The belt-and-gear case that drives a vacuum robot's roller is open on one side and needs closing against dust. With the roller's axis as datum (back, up), an idler stands at (-6.1, 13.1) and the motor at (-29, 25). The case's 2 mm wall follows a taut line round circles of 12, 14.2 and 11 mm radius at these three places. Its ears, for 2.2 mm screws, are at (-24.4, 0), (16, 0) and (-16, 35.4). The idler turns 0.2 mm below the open edge, on a 2 mm pin that stands 1.25 mm past it and needs support; gear force on the idler reaches 15 N. Everything, screw heads included, must stay within 4.9 mm of the edge. Yearly need: 20,000.

The cover closes the case and steadies the free end of the idler's pin. Both can be done by a flat plate with one low boss, moulded in ABS.

It is 2.2 mm thick. A blind hole, 2.05 mm across and 2.0 deep, takes the pin's end. Over it, a round boss on the outer face, 6 mm across and 0.7 high, keeps 0.9 mm of skin, so dust has no way in there. The hole keeps the idler upright under gear and belt pull, with the case sharing the load. The pin sets its depth: it is a standard 16 mm one, which may be 0.5 mm over length and stand 1.75 mm past the edge. A hole of 1.3 mm, enough for the nominal pin, would then hold the plate 0.45 mm off the case. At 2.0 mm the longest pin still has 0.25 mm to spare, for the scatter of the two mouldings.

The outline follows the outer edge of the case's wall. Round lands of 5.8 mm cover the three ears, each with a 2.5 mm clearance hole. With 1.8 mm screw heads the total is 4.0 mm, inside the 4.9 allowed; the boss ends lower, at 2.9. The inner face stays flat, which keeps the idler's 0.2 mm gap.

CAD program (build123d, mm):

```python
"""Drive cover. x is back and y up, with the roller's axis at (30, 20); z points out of the case, whose open edge is at 14.6."""

import math
from build123d import *

WALL = 2
DRAFT = 0.6
CLEAR_S = 2.5
FIRST_PINION = (12, 0.6)
PIN_D = 2
ROLLER = (30, 20)
ROLLER_MOTOR = (1, 45)
DRIVE_DEPTH = 14.6
BELT_CENTRES = 25.86
ROLLER_GEAR = (36, 0.6)
DRIVE_EARS = [(5.6, 20), (46, 20), (14, 55.4)]


def sin(a):
    return math.sin(math.radians(a))


def cos(a):
    return math.cos(math.radians(a))


def toward(a, b):
    return math.degrees(math.atan2(b[1] - a[1], b[0] - a[0]))


def polar(at, r, angle):
    return at[0] + r * cos(angle), at[1] + r * sin(angle)


def crossing(a, ra, b, rb, side):
    """The point that lies ra from a and rb from b."""
    d = math.dist(a, b)
    return polar(a, ra, toward(a, b) + side * math.degrees(math.acos((ra * ra + d * d - rb * rb) / (2 * ra * d))))


def discs(points, d):
    with BuildSketch() as sketch:
        with Locations(*points):
            Circle(d / 2)
    return list(sketch.faces())


def disc(d, at=(0, 0)):
    return discs([at], d)[0]


def hull(circles, grow=0):
    """The taut outline round circles (centre, radius)."""
    circles = [(c, r + grow) for c, r in circles]
    outer = [max(circles, key=lambda k: k[0][0] * cos(a / 2 + 0.1) + k[0][1] * sin(a / 2 + 0.1) + k[1]) for a in range(720)]
    ring = [k for i, k in enumerate(outer) if k != outer[i - 1]]
    normals = [toward(a, b) - math.degrees(math.acos((ra - rb) / math.dist(a, b))) for (a, ra), (b, rb) in zip(ring, ring[1:] + ring[:1])]
    with BuildSketch() as sketch:
        with BuildLine():
            for i, (c, r) in enumerate(ring):
                start, end = normals[i - 1], normals[i]
                ThreePointArc(polar(c, r, start), polar(c, r, start + (end - start) % 360 / 2), polar(c, r, end))
                Line(polar(c, r, end), polar(*ring[(i + 1) % len(ring)], end))
        make_face()
    return sketch.face()


def combined(*faces, less=(), within=None):
    with BuildSketch() as sketch:
        add(list(faces))
        if within:
            add(within, mode=Mode.INTERSECT)
        if less:
            add(list(less), mode=Mode.SUBTRACT)
    return list(sketch.faces())


def rise(faces, z0, z1, angle=DRAFT, mode=Mode.ADD, on=Plane.XY):
    """Extrudes sketches from z0 to z1; their sides lean in toward z1 by the draft."""
    start = Plane(on.origin + on.z_dir * z0, on.x_dir, on.z_dir)
    way = on.z_dir * math.copysign(1, z1 - z0)
    solids = []
    for face in faces if isinstance(faces, list) else [faces]:
        solid = extrude(start.location * face, abs(z1 - z0), dir=way, mode=Mode.PRIVATE).solid()
        sides = [f for f in solid.faces() if abs(f.normal_at().dot(way)) < 0.5]
        solids.append(solid.draft(sides, Plane(start.origin, z_dir=way), angle) if angle else solid)
    add(solids, mode=mode)


def sink(faces, z0, z1, angle=DRAFT, on=Plane.XY):
    """A pocket that opens at z0."""
    rise(faces, z0, z1, angle, Mode.SUBTRACT, on)


def prism(faces, z0, z1, on=Plane.XY):
    rise(faces, z0, z1, 0, on=on)


def pierce(faces, z0, z1, on=Plane.XY):
    sink(faces, z0, z1, 0, on)


def centres(a, b):
    return (a[0] + b[0]) * a[1] / 2


IDLER = crossing(ROLLER, centres(ROLLER_GEAR, FIRST_PINION), ROLLER_MOTOR, BELT_CENTRES, -1)
DRIVE_ROOM = [(ROLLER, 12), (IDLER, 14.2), (ROLLER_MOTOR, 11)]

with BuildPart() as cover:
    prism(combined(hull(DRIVE_ROOM, WALL - 0.1), *discs(DRIVE_EARS, 5.8)), DRIVE_DEPTH, DRIVE_DEPTH + 2.2)
    prism(disc(6, IDLER), DRIVE_DEPTH + 2.2, DRIVE_DEPTH + 2.9)  # keeps a skin over the pin's end
    pierce(disc(PIN_D + 0.05, IDLER), DRIVE_DEPTH, DRIVE_DEPTH + 2)  # has room for a pin 0.5 over length
    pierce(discs(DRIVE_EARS, CLEAR_S), DRIVE_DEPTH, DRIVE_DEPTH + 3)

result = cover.part
```
